Design the piece that keeps a pool cleaner's wheel on its fixed, hollow stub axle and closes the middle of the wheel's face. The owner must be able to release it by hand from inside the body.

Distances run inward from the stub's outer end:
- The stub's bore is 10.2 mm at that end and narrows to 9.5 mm at the body wall. The wall's inner face is at 35.2 mm, with 13 mm free behind it.
- The wheel's outer bearing ends at 0.2 mm. Its inner ring measures 15 x 17.9 mm and stands still.
- Outside the stub, the turning wheel trim leaves a round opening of 29.4 mm, whose rim stands 6.2 mm out from the stub's end.

Worst load: someone lifts the flooded cleaner by one wheel, 50 N along the axle. It lives in chlorinated water and sun. Yearly need: 40,000.

One acetal moulding can be cap, shoulder and spring catch together. A 9.2 mm stem passes the stub, and a 3.6 mm slot forks it into two prongs. Their barbs stand on a 5.3 mm radius and catch behind the wall with 0.25 mm of play.

Going in, each prong bends about 0.77 mm over 20 mm of length, since the barb's corners, 3.6 mm to each side of its middle, meet the bore first. The prong's round back lies 1.6 mm from its neutral axis, so the strain is 3 x 1.6 x 0.77 / 20² = 0.9%, low enough for repeated use. The 50 N pull bears on about 8 mm² of barb, some 6 MPa.

The prongs run on 10 mm past the barbs, where two fingers can pinch them. Their tips meet after 1.8 mm each, which draws the barbs in by 0.52 x 1.8 = 0.94 mm. They need 0.77 mm to come free, which leaves 0.17 mm for moulding tolerance. A 3 mm slot would draw them in by only 0.52 x 1.5 = 0.78 mm, and tolerance could leave the clip locked in. A 17.4 mm shoulder stops the bearing's inner ring. The cap is 28 mm across, which leaves 0.7 mm all round to the turning trim.

A second slot through the upper stem keeps its sections near 3 mm. The mould parts along the stem, so barbs and slots need no slides; one slide forms the cap's face.

The model, in build123d:

```python
"""Wheel clip. The centre cap, whose forked stem snaps through the stub axle; its prongs stand 10 into the body, to be pinched.

z runs outward, from TYRE_X off the cleaner's middle: the stub's outer end is at z = 27.2, the body wall's inner face at z = -8.
"""

import math
from build123d import *

WALL = 2.5
DRAFT = 0.6
SNAP_PLAY = 0.25                                    # behind each barb, so that it latches at any tolerance
TYRE_X = 112
CAP_D, CAP_TOP = 28, 35.5
STUB_END, STUB_BORE = 139.2, 9.5
HALF_W = 106.5
INSIDE_X = HALF_W - WALL
FRONT = Plane.XZ             # sketches in x and z; depth runs toward -y


def tan(degrees):
    return math.tan(math.radians(degrees))


def edges_through(points):
    """A closed chain of lines; a point marked "arc" is the middle of an arc between its neighbours."""
    edges, count = [], len(points)
    for k, point in enumerate(points):
        after = points[(k + 1) % count]
        if len(point) == 2:
            edges.append(Edge.make_line(point, after) if len(after) == 2 else Edge.make_three_point_arc(point, after[:2], points[(k + 2) % count]))
    return edges


def anticlockwise(points):
    return sum(a[0] * b[1] - a[1] * b[0] for a, b in zip(points, points[1:] + points[:1])) > 0


def inset(points, by):
    """The same outline, moved inward."""
    edges, way, moved = edges_through(points), by if anticlockwise(points) else -by, []
    left = lambda edge, at: Vector(0, 0, 1).cross(edge % at)
    for before, edge in zip(edges[-1:] + edges, edges):
        a, b = left(before, 1), left(edge, 0)
        corner = edge @ 0 + (a + b) * way / (1 + a.dot(b))
        moved.append((corner.X, corner.Y))
        if edge.geom_type == GeomType.CIRCLE:
            middle = edge @ 0.5 + left(edge, 0.5) * way
            moved.append((middle.X, middle.Y, "arc"))
    return moved


def sketch(points, plane=Plane.XY, at=0):
    return plane.offset(at) * Face(Wire(edges_through(points)))


def rectangle(x0, x1, y0, y1, r=0):
    if not r:
        return [(x0, y0), (x1, y0), (x1, y1), (x0, y1)]
    c = r * (1 - math.sqrt(0.5))
    return [(x0 + r, y0), (x1 - r, y0), (x1 - c, y0 + c, "arc"), (x1, y0 + r), (x1, y1 - r), (x1 - c, y1 - c, "arc"), (x1 - r, y1),
            (x0 + r, y1), (x0 + c, y1 - c, "arc"), (x0, y1 - r), (x0, y0 + r), (x0 + c, y0 + c, "arc")]


def tapered(plane, *levels):
    """A ruled solid through (outline, height) levels; a polygon's sides are true planes."""
    if any("arc" in point for point in levels[0][0]):
        return Solid.make_loft([sketch(points, plane, at).outer_wire() for points, at in levels], ruled=True)
    rings = [[plane.from_local_coords((*point, at)) for point in points] for points, at in levels]
    sides = [[a[k - 1], a[k], b[k], b[k - 1]] for a, b in zip(rings, rings[1:]) for k in range(len(a))]
    return Solid(Shell([Face(Wire.make_polygon(corners)) for corners in (rings[0], rings[-1], *sides)]))


def prism(points, start, end, draft=DRAFT, plane=Plane.XY):
    """An extrusion that has its outline at start and leans in toward end by the draft (out, if that is negative)."""
    if not draft:
        return Solid.extrude(sketch(points, plane, start), plane.z_dir * (end - start))
    return tapered(plane, (points, start), (inset(points, abs(end - start) * tan(draft)), end))


def both_ways(points, half, plane=Plane.YZ, draft=DRAFT):
    """An extrusion to both sides of a parting plane, with draft each way."""
    far = inset(points, half * tan(draft))
    return tapered(plane, (far, -half), (points, 0), (far, half))


def block(x0, x1, y0, y1, start, end, draft=DRAFT, r=0):
    return prism(rectangle(x0, x1, y0, y1, r), start, end, draft)


def turned(points):
    """A solid of revolution about z, from its (radius, z) outline."""
    return Solid.revolve(sketch(points, Plane.XZ), 360, Axis.Z)


r, end, catch = STUB_BORE / 2 - 0.15, STUB_END - TYRE_X + 0.1, INSIDE_X - TYRE_X - SNAP_PLAY
rim, tip = CAP_D / 2, catch - 10
scooped = turned([(0, 30), (rim + 4, 30), (rim + 4, CAP_TOP - 3.6), (9, CAP_TOP - 1.35, "arc"), (0, CAP_TOP - 0.6)])
with BuildPart() as clip:
    revolve(sketch([(0, 31.4), (6, 31.4), (rim, 31.7), (rim - 0.1, CAP_TOP - 1.8), (7, CAP_TOP - 0.45, "arc"), (0, CAP_TOP)], Plane.XZ), Axis.Z)
    with PolarLocations(0, 3, 60):              # three scoops leave a three-armed relief
        add(prism([(16, -6.5), (8.5, -4.4), (4.5, 0, "arc"), (8.5, 4.4), (16, 6.5)], 32, 37, -8) - scooped, mode=Mode.SUBTRACT)
    # stem
    add(turned([(0, tip), (r - 1.2, tip), (r - 0.8, tip + 0.5), (r - 0.8, catch - 4), (r + 0.7, catch - 0.8), (r + 0.7, catch), (r, catch), (r, end),
                (8.7, end), (8.7, end + 1.7), (r, end + 2), (r, 32), (0, 32)]))
    # the fork's slot is the wider one, so that the barbs come free before the pinched tips meet
    add([both_ways(rectangle(-half, half, z0, z1, 1.2), 10, FRONT, -1) for half, z0, z1 in ((1.8, tip - 2, 12), (1.5, 14.5, 31.2))], mode=Mode.SUBTRACT)
    add([block(-8, 8, way * 3.6, way * 8, tip - 1, catch + 0.1, 0) for way in (1, -1)], mode=Mode.SUBTRACT)

result = clip.part
```
